Pitch control on this drone comes from a hinged flap on each half of the tail, 1,200 a year in all. The datums are the hinge line and the root face of the fixed surface. The bay runs from 0 to 202 mm, its front wall is 7.8 mm ahead of the hinge line, and the fixed tip's trailing edge is 64 mm behind it. A driven plastic plate, bonded to the flap's root, fills 1 to 5 mm; on the hinge line a screw head 4 mm in diameter stands 0.6 mm beyond it. Hinges at 81 and 181 mm have knuckles 5 mm wide and 4.6 mm in diameter, and 3 mm barbed shanks that reach 22 mm aft. The flap swings from 25° up to 75° down, against 0.08 N m at 20 m/s.

The flap must turn through 100° without opening a gap, and weigh little. I mould it solid in self-skinning rigid foam; it comes to about 19 g.

Its nose is a 7.1 mm radius about the hinge line, so the gap to the bay stays at 0.7 mm at every angle. Two flats run from there to a trailing edge 3.2 mm thick, which the foam can fill. The section is symmetrical, so one shape serves both sides.

The foam is 196 mm long. It begins at the driven plate and ends 1 mm short of the fixed tip. Two notches, 6 mm wide, clear the hinge knuckles. Behind them, 3.1 mm holes are drilled to 22.5 mm from the hinge line, for the glued shanks. A hole in the root, 5 mm wide and 2 mm deep, clears the screw head.

CAD program (build123d, mm):

```python
"""Elevator. y runs aft from the hinge line; x runs outward along it, with the fixed surface's root face at x = 46."""

import math
from build123d import *

POD = [  # y, half width, bottom, top, height of the widest line, fullness above it and below it
    (-285, 39, 188, 266, 227, 2.0, 2.0),
    (-282, 43, 184, 270, 227, 2.0, 2.1),
    (-270, 49, 178, 274, 226, 2.2, 2.4),
    (-245, 55, 170, 280, 225, 2.5, 2.7),
    (-215, 60, 163, 285, 224, 2.8, 3.0),
    (-150, 68, 155, 296, 224, 3.4, 3.4),
    (-75, 75, 151, 306, 224, 3.4, 3.6),
    (30, 79, 150, 308, 225, 2.9, 3.5),
    (130, 79, 152, 305, 226, 2.8, 3.4),
    (230, 76, 158, 296, 226, 3.0, 3.2),
    (300, 72, 164, 288, 225, 3.0, 3.1),
    (450, 60, 177, 272, 220, 3.0, 3.0),
    (595, 49, 186, 259, 216, 3.0, 3.0),
    (700, 45, 190, 250, 215, 3.0, 3.0),
    (820, 44, 199, 232, 215, 3.0, 3.0),
    (880, 40, 208, 220, 214.5, 3.0, 3.0),
]
END_Y = POD[-1][0]
LEAD = 0.5
PLATE = 4
EDGE_T = 3.2  # trailing edges are as thin as foam fills
END_GAP = 1
HINGE_L = 22
HINGE_HOLE = 3.1
KNUCKLE_D = 4.6
KNUCKLE_W = 5
STAB_Y = 724
STAB_T = 16
STAB_ROOT = 46
STAB_TIP = 290
ELEVATOR_Y = 816
ELEVATOR_TIP = 247
TAIL_HINGES = (20, 120)
DOG_RELIEF = (5, 2)
X, Y, Z = Vector(1, 0, 0), Vector(0, 1, 0), Vector(0, 0, 1)
CUT = Mode.SUBTRACT
ON_BASE = (Align.CENTER, Align.CENTER, Align.MIN)


def at(point, way=Z, along=None):
    """The place whose z points that way, and whose x points along."""
    return Plane(point, x_dir=along, z_dir=way).location


def both(size):
    return -size, size


def around(middle, size):
    return middle - size / 2, middle + size / 2


def block(x, y, z):
    """A block between two limits on each axis."""
    low, high = zip(*(sorted(limits) for limits in (x, y, z)))
    return Solid.make_box(*(b - a for a, b in zip(low, high)), Plane(low))


def slab(x, y, z, mode=Mode.ADD):
    add(block(x, y, z), mode=mode)


def rods(points, way, length, d, mode=Mode.ADD):
    """Posts, or with CUT holes, from each point that way."""
    with Locations(*[at(point, way) for point in points]):
        Cylinder(d / 2, length, align=ON_BASE, mode=mode)


def tail_half(y, front, rear, thick):
    """Half the thickness of a symmetric NACA section at y."""
    u = max((y - front) / (rear - front), 0)
    return 5 * thick * (0.2969 * u ** 0.5 - 0.126 * u - 0.3516 * u ** 2 + 0.2843 * u ** 3 - 0.1036 * u ** 4) + u * EDGE_T / 2


def flap_section(x, radius, length):
    """A control surface's section about its hinge: a round nose and two flats to the trailing edge."""
    lean = math.asin(radius / math.hypot(length, EDGE_T / 2)) - math.atan2(EDGE_T / 2, length)
    side = [Vector(x, radius * math.sin(lean), s * radius * math.cos(lean)) for s in (1, -1)]
    edge = [Vector(x, length, s * EDGE_T / 2) for s in (1, -1)]
    return Wire([Edge.make_three_point_arc(side[0], (x, -radius, 0), side[1]), Edge.make_line(side[1], edge[1]),
                 Edge.make_line(edge[1], edge[0]), Edge.make_line(edge[0], side[0])])


STAB = [(x, STAB_Y, END_Y, STAB_T) for x in (STAB_ROOT, STAB_TIP - 16)]
ELEVATOR_R = tail_half(ELEVATOR_Y, *STAB[0][1:])


def hinged(blank, holes):
    """A moulding with the holes for its hinges' shanks drilled in it."""
    with BuildPart() as part:
        add(blank)
        for pin, way in holes:
            rods([pin], way, HINGE_L + LEAD, HINGE_HOLE, CUT)
    return part.part


def knuckle_slots(xs):
    """Notches in a flap's nose for its hinges."""
    for x in xs:
        slab(around(x, KNUCKLE_W + 1), (-10, KNUCKLE_D / 2 + LEAD), both(10), CUT)


ELEVATOR_ENDS = [(x, ELEVATOR_R) for x in (STAB_ROOT + END_GAP, ELEVATOR_TIP)]


def tail_holes(tip, hinge, way):
    """From the pins of a tail flap's two hinges, that way."""
    return [(Vector(tip - inward, hinge, 0), way) for inward in TAIL_HINGES]


def flap_blank(ends, hinge):
    """An elevator or the rudder along x about its hinge; ends gives x and the nose's radius at its root plate and at its tip."""
    (root, radius), (tip, tip_radius) = ends
    with BuildPart() as flap:
        add(Solid.make_loft([flap_section(root + PLATE, radius, END_Y - hinge), flap_section(tip, tip_radius, END_Y - hinge)], True))
        knuckle_slots([tip - inward for inward in TAIL_HINGES])
    return flap.part


ends = ELEVATOR_ENDS
hinge = ELEVATOR_Y

with BuildPart() as flap:
    add(hinged(flap_blank(ends, hinge), tail_holes(ends[1][0], 0, Y)))
    rods([(ends[0][0] + PLATE, 0, 0)], X, DOG_RELIEF[1], DOG_RELIEF[0], CUT)  # for the head of the dog's screw

result = flap.part
```
